A fixed card finger on an automaton's fist leans sideways by 2.5°. An upright cross plate near its root must give the card its section and hold the finger's backbone at that lean.

- The plate stands on a flat deck. Measured along the leaning finger, the inside of the card's back is 21.2 mm above the deck at the plate's rear face. It rises forward at about 13°.
- The card's inside section has a flat back 7.7 mm wide, a 45° shoulder on each side, and side walls 18.9 mm apart. The folds have an inside radius of 0.8 mm.
- The backbone is a 3 mm plate on the finger's centre plane. It has a slot 3.15 mm wide and 6 mm deep in its back edge to receive this plate.
- Loads are from handling only, indoors.

Quantity: 200 a year.

The backbone's slot takes 3 mm plywood, cut by laser. The plate fills the card's inner section: 18.9 mm wide, with 45° shoulders and a 7.7 mm flat top. Because the back slopes, an upright cut through it shows taller shoulders, so theirs are lengthened from 5.6 to 5.7 mm. The upper corners are rounded to 1.2 mm to stay clear of the folds.

A slot 3.15 mm wide comes up from below and stops 6 mm under the top. It drops over the backbone, and the two plates finish flush at this plate's rear face. At its front face the sloping backbone stands 0.7 mm higher, so the card's back touches this plate along its rear edge only.

The slot leaves two legs, each 7.9 mm wide. Their feet are cut along a line sloping 2.5° across the plate, so both rest on the deck when the finger has its proper lean. That sets the angle without a jig, and glue then holds it.

The part in CadQuery (millimetres):

```python
"""Index foot former."""

import math
import cadquery as cq

PLY = 3  # sheets are picked within 0.1, and this is set to the batch: the slot follows it
CARD = 0.8
FIT = 0.15  # play of a plate in its slot
SLOT = PLY + FIT
PALM_Z = (66, 178)
FACET = 8.4
FORMER_ROUND = 1.2  # clears the inside of a fold
DIGIT_W = 20.5
DIGITS = {
    "Index": (-31.6, -1.5, -2.5, [(14, 193), (-41, 205.4), (-53.5, 181.4), (-53.5, 153.2)]),
    "Ring": (12.5, 0, 0, [(14, 196), (-38, 206.4), (-48.5, 182.2), (-48.5, 153.5)]),
    "Little": (33.7, 0, 0, [(14, 194), (-29, 204.3), (-43.5, 180.2), (-43.5, 157.3)]),
}
HALVING = 6  # how deep a former sits in its support
FOOT_TOP = 200  # a former stands on the deck where the back of its finger is this high


def tan(angle):
    return math.tan(math.radians(angle))


def bearing(start, end):
    return math.degrees(math.atan2(end[1] - start[1], end[0] - start[0]))


def trough(width, facet):
    """Inside a finger's section: half the flat back, half the width, and how deep the side walls begin."""
    flat, half = facet / 2 - CARD * tan(22.5), width / 2 - CARD
    return flat, half, CARD + half - flat


def shell_former(width, facet, depth, slope=0, lean=0):
    """Gives a card shell its section, and centres it on its support. y = 0 is the outside of the shell's back."""
    flat, half, low = trough(width, facet)
    low = CARD + (low - CARD) / math.cos(math.radians(slope))
    left, right = ([(side * half, side * half * tan(lean) - depth), (side * half, -low), (side * flat, -CARD)] for side in (-1, 1))
    slot = (
        cq.Workplane("XY")
        .box(SLOT, 2 * depth - CARD - HALVING, PLY, centered=(True, False, False))
        .translate((0, -2 * depth, 0))
    )
    return (
        cq.Workplane("XY")
        .polyline(right + left[::-1])
        .close()
        .extrude(PLY)
        .edges("|Z")
        .filter(lambda e: e.Center().y > -low - CARD)
        .fillet(FORMER_ROUND)
        .cut(slot)
    )


lean = -DIGITS["Index"][2]

slope = max(180 - bearing(line[0], line[1]) for *_, line in DIGITS.values())

result = shell_former(DIGIT_W, FACET, FOOT_TOP - PALM_Z[1], slope, lean)
```
